- Suspension arm on a robot's right side: it joins a drive wheel and a front castor. 2,000 a year.
- Datum: mounting face, 7 mm above the wheel axle; y = 0 at the axle, forward negative; x = 0 at the pivot's middle, outboard negative.
- Pivot block below: M6 screws at (0, −80 ± 9), dowels at (±11, −80).
- Axle clamp below: M6 threads at (−5, ±16), dowels at (7, ±16).
- Castor below: M6 threads on a 48 mm square round (31, −152); 16 mm trail.
- Strut eye: M6 cross bolt at y = −20, 22 mm up, from x = 20 to 25.
- Buffers, 20 mm wide, land from above at (0, −152) and (−5, −46).
- Room: 56 mm wide and 27 mm high at the pivot; chassis plate 31 mm up, cut open over the strut eye and from y = −18 to 30, as the wheel's end swings up 6°; another lever starts at y = 34, and its neck leans over this part's end.
- Load: wheel 157 N, castor 99 N, strut 70 N, 774 N at full stroke; sill blows.

Pivot, axle and castor all bolt to one level face, so the arm is a channel with a flat web. It is laser cut from 5 mm S235 and bent; the holes are drilled after bending, so the bends cannot shift them.

The channel is 50 mm wide and 23 mm high, which passes between the pivot's supports. Ahead of the pivot the web widens inboard to a pad for the castor. The inner flange has to end there, and a 10 mm radius relief leads its end into the pad without a sharp corner. The outer flange runs on 10 mm past the castor's swivel to carry the bending.

At the relief, 99 N × 64 mm = 6.3 N·m on web and one flange (about 650 mm³) gives 10 MPa of bending at rest. The castor also stands 53.5 mm inboard of that flange's middle, and 99 N × 53.5 mm = 5.3 N·m twists this open section (about 2,300 mm⁴, 5 mm thick) with 11.5 MPa of shear. Together that is about 22 MPa, against a yield point of 235 MPa; the rest is margin for sill blows.

The strut's bolt goes through an ear of 8 mm radius on the inner flange. The flange's rear corner is rounded to 12 mm to clear the neck above it.

The part in CadQuery (millimetres):

```python
"""Right rocker."""

import math
import cadquery as cq

CLEAR = {3: 3.4, 3.5: 3.9, 4: 4.5, 5: 5.5, 6: 6.6, 8: 9}  # ISO 273 clearance holes
WHEEL_D = 170
AXLE_Z = WHEEL_D / 2
AXLE_FLATS = 14
LEVER_X, LEVER_W, LEVER_T, LEVER_H, LEVER_TIP, EAR_R = 107, 50, 5, 23, 24, 8
RELIEF_R, RELIEF_DEPTH = 10, 3  # one wide arc from the inner flange's end to the castor's pad
FLANGE_PAST = 10  # the outer flange runs on past the castor's swivel
LEVER_Z = AXLE_Z + AXLE_FLATS / 2
LEVER_OUT = LEVER_X + LEVER_W / 2
TIP_R = 12  # on the rocker's tip
PIVOT_Y = -80
PIN_HOLE = 6.2
DOWEL_HOLE = 4.1
CAP_W = 40
CAP_SCREW_Y = 16
CAP_DOWEL_X = 12
CAP_X = LEVER_OUT - CAP_W / 2
STRUT_Y = -20
STRUT_Z = 114
CASTOR_X, CASTOR_Y = 76, -152  # as far out as they can swivel inside the skirt
CASTOR_PLATE = 60
CASTOR_HOLES = 48
BIG = 1000

BLOCK_TAPS, BLOCK_PINS = [(0, -9), (0, 9)], [(-11, 0), (11, 0)]
CAP_HOLES, CAP_PINS = ([(x, -CAP_SCREW_Y), (x, CAP_SCREW_Y)] for x in (0, -CAP_DOWEL_X))

LEVER_FLAT, CASTOR_PAD = LEVER_W / 2 - 2 * LEVER_T, CASTOR_PLATE / 2 + 1  # half the web between its bends, and half the castor's pad
EYE_Z = STRUT_Z - LEVER_Z

near, far = CASTOR_Y + CASTOR_PAD, CASTOR_Y - CASTOR_PAD
inboard, outboard = (CASTOR_X - LEVER_X + side * CASTOR_PAD for side in (-1, 1))
relief_x, relief_y = RELIEF_DEPTH - LEVER_FLAT - RELIEF_R, near + RELIEF_R
inner_end = relief_y + math.sqrt(RELIEF_R**2 - (RELIEF_R - RELIEF_DEPTH) ** 2)
outer_end = CASTOR_Y - FLANGE_PAST


def flange(x, end):
    """A flange from the lever's tip to end."""
    return (
        cq.Workplane("YZ", origin=(x, 0, 0))
        .moveTo(end, 0)
        .rect(LEVER_TIP - end, LEVER_H, centered=False)
        .extrude(2 * LEVER_T)
    )


def trough(width, z):
    """A long block with its lower edges rounded down to the bends' common centres."""
    return (
        cq.Workplane("XY")
        .box(width, BIG, BIG, centered=(True, True, False))
        .edges("|Y and <Z")
        .fillet(2 * LEVER_T - z)
        .translate((0, 0, z))
    )


# The inner flange carries one of the strut's eyes, on an ear
ear = (
    cq.Workplane("YZ", origin=(-LEVER_W / 2, 0, 0))
    .moveTo(STRUT_Y, EYE_Z)
    .circle(EAR_R)
    .extrude(2 * LEVER_T)
)
strut_flange = flange(-LEVER_W / 2, inner_end).edges("|X and >Y and >Z").fillet(TIP_R).union(ear)

# The sheet is bent to a radius of its thickness
bent = trough(LEVER_W, 0).cut(trough(LEVER_W - 2 * LEVER_T, LEVER_T))
inner_flange = strut_flange.intersect(bent)
outer_flange = flange(LEVER_FLAT, outer_end).intersect(bent)

# A channel whose web widens to the castor's pad
web = (
    cq.Workplane("XY")
    .moveTo(-LEVER_FLAT, LEVER_TIP)
    .lineTo(LEVER_FLAT, LEVER_TIP)
    .lineTo(LEVER_FLAT, outer_end)
    .lineTo(outboard, far)
    .lineTo(inboard, far)
    .lineTo(inboard, near)
    .lineTo(relief_x, near)
    .threePointArc((relief_x + RELIEF_R, relief_y), (-LEVER_FLAT, inner_end))
    .close()
    .extrude(LEVER_T)
    .edges("|Z and (<X or <Y)")
    .fillet(6)
)
part = web.union(inner_flange).union(outer_flange)

# What is drilled after bending. A size of 6 is an M6 thread, drawn at its full diameter.
eye = (
    cq.Workplane("YZ", origin=(-LEVER_W / 2, 0, 0))
    .moveTo(STRUT_Y, EYE_Z)
    .circle(PIN_HOLE / 2)
    .extrude(LEVER_T)
)
castor_holes = (
    cq.Workplane("XY", origin=(CASTOR_X - LEVER_X, CASTOR_Y, 0))
    .rarray(CASTOR_HOLES, CASTOR_HOLES, 2, 2)
    .circle(6 / 2)
    .extrude(LEVER_T)
)
part = part.cut(eye).cut(castor_holes)
for d, places, x, y in [
    (CLEAR[6], BLOCK_TAPS, LEVER_X, PIVOT_Y),
    (DOWEL_HOLE, BLOCK_PINS, LEVER_X, PIVOT_Y),
    (6, CAP_HOLES, CAP_X, 0),
    (DOWEL_HOLE, CAP_PINS, CAP_X, 0),
]:
    part = part.cut(
        cq.Workplane("XY", origin=(x - LEVER_X, y, 0))
        .pushPoints(places)
        .circle(d / 2)
        .extrude(LEVER_T)
    )

result = part.mirror("YZ")
```
